A shredder head is lifted by fingers that pass through an opening in its top and hook under the front edge. Mains parts lie behind. This part closes the housing there.

Datum: the top's inner face and the opening's centre; y points to the rear, depth is into the housing.
- Opening: 108 x 20 mm, with a bead 1.2 mm high under its front edge.
- Finger room: at least 10 mm forward of that edge, and 13 mm deep below the bead.
- Two bosses at x = ±63, y = -5.5, tops 8.8 mm deep, with 2.3 mm pilot holes.
- Inlet wall at y = -25.8; circuit board edge at y = 12.5.
- A firm plastic face from y = -23 to 9.5, 17.8 mm deep at its rear edge and 18.1 mm at its front. A 250 N push on the top must reach it before the top sinks 0.5 mm.
- No opening toward the live parts; flame-retardant.
- 100,000 a year.

The part is both a barrier and a prop. I make it a closed tub, moulded in flame-retardant ABS with 1.8 mm walls.

It is 114 x 35 mm outside. The inside reaches 11 mm forward of the opening's edge and is 15.8 mm deep, so 14.6 mm remains below the bead. The rear wall clears the board by 0.5 mm.

The rim meets the top's inner face and the floor ends 17.6 mm deep, 0.2 mm short of the firm face at its rear edge. A pressed top therefore comes to rest almost at once, close to the cup's rear wall.

Two ears, 1.8 mm thick with 3.2 mm holes, sit on the bosses and take 2.9 mm tapping screws. The mould parts at the ears' boss side, and the outer walls taper by 0.6 degrees both ways from there, so no slides are needed.

CAD program (FreeCAD, mm):

```python
"""Grip cup. z = 0 is the top's outer face, 2.2 mm outside the brief's datum, and z runs into the housing; y = 0 lies 30 mm in front of the opening's centre."""

import math

import FreeCAD as App
import Part
from FreeCAD import Vector

WALL, FINE_DRAFT = 2.2, 0.6
CUP, CUP_Z, CUP_WALL, CUP_EAR = (0, 24.5, 114, 35), 19.8, 1.8, 63  # shuts the housing under the handle: x, y, length, width
BOARD_Z = 11


def block(x, y, length, width, wide_z, narrow_z, draft=FINE_DRAFT):
    """Makes a drafted block that has its full size at wide_z."""
    height = abs(narrow_z - wide_z)
    inset = height * math.tan(math.radians(draft))
    a, b = length / 2, width / 2
    # a wedge narrows along its own y, which is turned to run along z
    wedge = Part.makeWedge(-a, 0, -b, inset - b, inset - a, a, height, b, b - inset, a - inset)
    turn = 90 if narrow_z > wide_z else -90
    wedge.Placement = App.Placement(Vector(x, y, wide_z), App.Rotation(Vector(1, 0, 0), turn))
    return wedge


x, y, length, width = CUP
left, right, r = x - CUP_EAR, x + CUP_EAR, 9 / 2
outline = Part.Wire([
    Part.LineSegment(Vector(left, y - r, BOARD_Z), Vector(right, y - r, BOARD_Z)).toShape(),
    Part.Arc(Vector(right, y - r, BOARD_Z), Vector(right + r, y, BOARD_Z), Vector(right, y + r, BOARD_Z)).toShape(),
    Part.LineSegment(Vector(right, y + r, BOARD_Z), Vector(left, y + r, BOARD_Z)).toShape(),
    Part.Arc(Vector(left, y + r, BOARD_Z), Vector(left - r, y, BOARD_Z), Vector(left, y - r, BOARD_Z)).toShape(),
])
ears = Part.Face(outline).extrude(Vector(0, 0, CUP_WALL))
for ear_x in (left, right):
    ears = ears.cut(Part.makeCylinder(1.6, CUP_WALL + 2, Vector(ear_x, y, BOARD_Z - 1)))

cup = (
    block(*CUP, BOARD_Z, WALL)
    .fuse(block(*CUP, BOARD_Z, CUP_Z))
    .fuse(ears)
    .cut(block(x, y, length - 2 * CUP_WALL, width - 2 * CUP_WALL, WALL, CUP_Z - CUP_WALL))
    .removeSplitter()
)

result = cup
Part.show(result)
```
